The left rear wheel of our microrobot needs a short axle of its own, since the reducer blocks the way across. Measure in mm from the robot's centre plane outward.

The axle turns in a 0.65 bore through the resin wall, from 1.60 to 2.40. Inside the wall, a fixed sleeve round the reducer reaches out to 1.325 at axle height. It is fitted after the axle, which can go in from inside. Outside, a steel pinion with bore 0.61 +0.004/0 is pressed on from 2.43 to 2.83 and drives the wheel. The hub starts at 2.83, and its socket will be made to suit; the wheel's outer face is at 5.0.

The axle must stay in by itself, with about 0.03 of end play each side. The tyre slips at 0.13 mNm, so no more torque than that arrives. Speed is 25 rpm, lightly oiled. Ten a year.

Only 0.275 mm lies between wall and sleeve, so whatever holds the axle in must be thin. A head of 1.1 × 0.15 mm does it. Its face stands at 1.57, which gives the 0.03 mm of play, and its back at 1.42 clears the sleeve by 0.095 mm. The pinion outside is the other stop.

The piece is turned from stainless 303 with the head toward the collet, and the shank is then ground to 0.62 mm. That one diameter serves as journal in the 0.65 bore and as press seat for the 0.61 pinion.

The shank is 2.36 mm long and leaves 1.1 mm for the hub. There a ground flat, 0.1 mm deep, takes the wheel's torque, so the glue need not carry it alone. The flat starts only where the pinion ends, so the press fit grips a full circle. A 0.05 mm chamfer starts the pinion.

The part in OpenSCAD (millimetres):

```openscad
/*
Headed axle. The left rear axle, with its head inside the wall and its pinion in the gear case.

z points outward from the head's outer face, which stands 1.57 from the robot's centre plane.
*/

$fn = 96;

END_PLAY = 0.03;  // each side
RUNNING_PLAY = 0.03;  // on the diameter
LEAD_IN = 0.05;
CASE_Y = 2.4;
STUB_FACE = 1.6;
SPUR_W = 0.35;
THRUST_BOSS_T = 0.05;
SPUR_LENGTH = THRUST_BOSS_T + SPUR_W;
SPUR_Y = CASE_Y + END_PLAY;
AXLE_BORE = 0.65;
AXLE_D = AXLE_BORE - RUNNING_PLAY;
FLAT_DEPTH = 0.1;
HUB_Y = SPUR_Y + SPUR_LENGTH;
HUB_GRIP = 1.1;  // length of axle in a hub
AXLE_END = HUB_Y + HUB_GRIP;
STUB_HEAD_D = 1.1;
STUB_HEAD_T = 0.15;
STUB_HEAD_Y = STUB_FACE - END_PLAY;
eps = 0.01;

// A flat toward +x on the shaft, open at its end.
module cut_flat(shaft_d, depth, start, end) {
    difference() {
        children();
        translate([shaft_d / 2 - depth, -shaft_d / 2, start])
            cube([shaft_d, shaft_d, end - start + eps]);
    }
}

module stub() {
    length = AXLE_END - STUB_HEAD_Y;
    cut_flat(AXLE_D, FLAT_DEPTH, HUB_Y - STUB_HEAD_Y, length)
        rotate_extrude()
            polygon([
                [0, -STUB_HEAD_T],
                [STUB_HEAD_D / 2, -STUB_HEAD_T],
                [STUB_HEAD_D / 2, 0],
                [AXLE_D / 2, 0],
                [AXLE_D / 2, length - LEAD_IN],
                [AXLE_D / 2 - LEAD_IN, length],
                [0, length]
            ]);
}

stub();
```
